A 25 kg battery stands between the two keel plates of a mobile robot, with its feet in holes in the floor tray. It needs a hold-down that comes off quickly, since the battery lifts straight out.

Datum: z = 0 at the plates' top edges, x across from the middle. The plates are 12 mm thick, with inner faces at x = ±135 and an M6 thread in each top edge at x = ±141. The battery is 250 mm wide and its top is at z = −44. Two rubber buffers, 20 mm across and 3 mm thick, will press on it at x = ±90 and should be squeezed by 0.5 mm.

Along the robot, the battery's terminals begin 34 mm from the middle. A speaker hangs down to z = 0 over the centre, and its cable reaches 18 mm lower.

On sills the battery may push up with its own weight, 250 N. 50 a year.

A flat bar across the plates would run into the speaker, which hangs right down to their top edges. The strap therefore drops between the plates and crosses low, just above the battery: a hat section, laser-cut from 3 mm S235, folded on the brake and zinc plated.

The drop is 41.5 mm. That leaves 2.5 mm over the battery for the 3 mm buffers, which gives the 0.5 mm of squeeze. The legs' outer faces stand at x = ±126, 9 mm inside the plates, and the brims reach out to ±152 and cover the plates' edges.

It is 30 mm wide, so it passes the terminals with 19 mm to spare. With 125 N at each buffer, 51 mm from its screw, the strap bends with 6.4 N m, or 142 MPa in the 3 mm sheet, against a yield of 235.

Two M6 screws from above hold it. With them out and its leads unplugged, the battery is free once the speaker's lead and the shunt regulator's, which cross above it, are unplugged too.

The model, in CadQuery:

```python
"""Battery strap."""

import math
import cadquery as cq

DECK_Z, DECK_T = 315, 4
FRAME_TOP = DECK_Z - DECK_T
TUBE = 30
FRAME_Z = FRAME_TOP - TUBE
KEEL_IN = 135
KEEL_T = 12
KEEL_Z = 37
KEEL_X = KEEL_IN + KEEL_T / 2
BATTERY = (250, 340, 200)
STRAP_W, STRAP_T, STRAP_LEG_X, STRAP_END_X = 30, 3, 126, 152
BUFFER_T = 3
BUFFER_SQUEEZE = 0.5
CLEAR = {4: 4.5, 5: 5.5, 6: 6.6, 8: 9}


def pair(x, y):
    return [(-x, y), (x, y)]


STRAP_DROP = FRAME_Z - KEEL_Z - BATTERY[2] - BUFFER_T + BUFFER_SQUEEZE


def hat_strip(leg, end, drop, thick, width):
    """Bent sheet whose brims lie on z = 0 and whose middle hangs drop lower; leg is the outside of its legs."""
    half = [(leg, -drop), (leg, 0), (end, 0), (end, thick), (leg - thick, thick), (leg - thick, thick - drop)]
    strip = (
        cq.Workplane("XZ")
        .polyline(half + [(-x, z) for x, z in reversed(half)])
        .close()
        .extrude(width / 2, both=True)
    )
    for corners, radius in (((half[0], half[4]), 2 * thick), ((half[1], half[5]), thick)):
        strip = (
            strip.edges("|Y")
            .filter(lambda e: any(math.dist((abs(e.Center().x), e.Center().z), corner) < 1e-4 for corner in corners))
            .fillet(radius)
        )
    return strip


def make_battery_strap():
    """Lies across the keel's top edges and presses the battery's feet into the tray."""
    strap = hat_strip(STRAP_LEG_X, STRAP_END_X, STRAP_DROP, STRAP_T, STRAP_W)
    holes = cq.Workplane("XY").pushPoints(pair(KEEL_X, 0)).circle(CLEAR[6] / 2).extrude(STRAP_T)
    return strap.cut(holes)


result = make_battery_strap()
```
